This part carries one coil of a regulator whose brushes run directly on the bare outside of the winding. It also insulates the coil from the earthed iron limb inside.

The winding is copper strip, 8 mm wide, wound on edge straight onto this part. Its outside must come to 124 mm diameter, over a length of 400 mm in the middle. A 40 mm high collar with a bore of 108.2 mm slips on at each end. Yokes close the space above and below, 480 mm apart.

The limb is stepped. About its axis its packets measure 86 × 40, 68 × 68 and 40 × 86 mm. Four insulating wedges, 6 thick and 10 wide, go in on its four outermost flats and centre it.

The coil has 220 V across it, at 1.375 V a turn, and is tested at 1,500 V to the iron. The flux in the limb alternates at 50 Hz. Plan for 600 a year.

A metal tube round the limb would be a shorted turn, so this one is wound from glass and epoxy. A plain round tube needs only a mandrel, which suits 600 a year.

The outside follows from the track: 124 − 2 × 8 = 108 mm. The collars then slip on with 0.2 mm of play.

The bore is 99 mm. The limb's furthest corners are those of the 68 × 68 packet, 48.1 mm from the axis, so the tube passes over them with 1.4 mm to spare. The wedges reach 49.25 mm at their corners, which leaves 0.25 mm in the 49.5 mm radius: they slide in and still centre the coil.

That makes the wall 4.5 mm. It supports the strip while it is wound on edge, and it stands as solid insulation between the coil and the limb.

The length of 480 mm fills the space between the yokes. It holds 400 mm of winding and two 40 mm collars, and the insulation runs on 40 mm past each end of the winding.

The model, in build123d:

```python
"""Regulator former."""

from functools import cache
from build123d import *

RIGHT, LEFT, REAR, FRONT, UP, DOWN = (Vector(v) for v in ((1, 0, 0), (-1, 0, 0), (0, 1, 0), (0, -1, 0), (0, 0, 1), (0, 0, -1)))
ORIGIN = [(0, 0, 0)]
REG_WINDOW = 480
FORMER_BORE = 99
COIL_BORE = 108


def at(point, z=UP, x=None):
    """The place of a piece whose own z and x axes point these ways."""
    return Location(Plane(origin=point, x_dir=x if x is not None else REAR if abs(z.X) > 0.5 else RIGHT, z_dir=z))


def boss(d, length, points=ORIGIN, way=UP, mode=Mode.ADD):
    """A cylinder from each point."""
    with Locations(*[at(p, way) for p in points]):
        Cylinder(d / 2, length, align=(Align.CENTER, Align.CENTER, Align.MIN), mode=mode)


def drill(d, depth, points=ORIGIN, way=UP):
    boss(d, depth, points, way, Mode.SUBTRACT)


@cache
def ring(bore, outside, length):
    with BuildPart() as part:
        boss(outside, length)
        drill(bore, length)
    return part.part


result = ring(FORMER_BORE, COIL_BORE, REG_WINDOW)
```
